- Annual need: 800. The part drives the rod of a small double-acting air cylinder.
- Datum: cylinder axis, and the cylinder's front wall as z = 0.
- Cylinder: 40 mm bore, which widens behind z = −13. The piston stops on the front wall and, 8 mm further back, on a ring 11 to 18 mm across at z = −15. The pocket inside the ring is 6 mm deep.
- Air enters at the edge of each chamber and must reach the piston at both stops.
- Rod: 11.925 mm, guided elsewhere, with a 1 mm lead at its end. With the piston forward it ends at z = −3.5. An M5 × 12 bolt with a 9 × 1 mm bonded seal holds it from the rear.
- Seal to the bore: O-ring 35.5 × 2.5.
- Load: up to 8 bar on either face, 1,005 N at most. Greased, filtered air.

The stops leave 15 − 8 = 7 mm for the piston's length. I turn it from 6061-T6 bar and hard anodise it.

The rod is already guided, so a piston that fitted the bore would fight that guide. I make it 39.6 mm across, and only the O-ring touches the bore. The groove is 35.8 mm in diameter, which leaves 2.1 mm for the 2.5 mm cord and squeezes it by 16%. It lies nearer the front face, so that at the rear stop it ends at z = −8 − 0.5 − 4.4 = −12.9, just before the bore widens.

An 18 mm hub stands 0.5 mm proud at the front. It meets the wall first and leaves a ring-shaped gap for the air. At the rear the cylinder's own stop ring does the same, so that face stays flat.

A 12 mm socket, 3.5 mm deep, centres the piston on the rod. A hard coat 0.025 mm thick, half of it outward, closes the socket to 11.975 mm and leaves 0.05 mm of play. A 9.2 mm recess at the rear centres the bonded seal over the bolt hole. Between them 2.7 mm of metal is clamped by the bolt. Its 5 mm head stands 5 + 1 − 0.8 = 5.2 mm behind the piston and clears the pocket's floor by 0.8 mm.

CAD program (build123d, mm):

```python
"""Piston. z = 0 is the front face, beside the hub."""

from build123d import *

EDGE = 0.3  # lead-ins and broken edges
CLEARANCE = {2.5: 2.9, 3: 3.4, 5: 5.5}
ROD_D = 12
BORE_D = 40
BOLT_M = 5
PISTON_D = BORE_D - 0.4  # only its seal touches the bore
PISTON_T = 6.5
PISTON_HUB_D = 18
PISTON_HUB_H = 0.5
PISTON_GROOVE_D = 35.8
PISTON_GROOVE_W = 3.2
PISTON_GROOVE_Z = -2.8
PISTON_SOCKET = 3.5
PISTON_RECESS_D = 9.2  # centres the bonded seal over the bolt's hole
PISTON_RECESS = 0.8

r, hub, socket, hole, recess = PISTON_D / 2, PISTON_HUB_D / 2, ROD_D / 2, CLEARANCE[BOLT_M] / 2, PISTON_RECESS_D / 2
floor, seat = PISTON_HUB_H - PISTON_SOCKET, PISTON_RECESS - PISTON_T
with BuildPart() as piston:
    with BuildSketch(Plane.XZ):
        Polygon((hole, floor), (socket, floor), (socket, PISTON_HUB_H - EDGE), (socket + EDGE, PISTON_HUB_H), (hub, PISTON_HUB_H), (hub + PISTON_HUB_H, 0),
                (r - EDGE, 0), (r, -EDGE), (r, EDGE - PISTON_T), (r - EDGE, -PISTON_T),
                (recess + EDGE, -PISTON_T), (recess, EDGE - PISTON_T), (recess, seat), (hole, seat), align=None)
        with Locations((PISTON_GROOVE_D / 2, PISTON_GROOVE_Z)):
            Rectangle(r, PISTON_GROOVE_W, align=(Align.MIN, Align.CENTER), mode=Mode.SUBTRACT)
    revolve(axis=Axis.Z)

result = piston.part
```
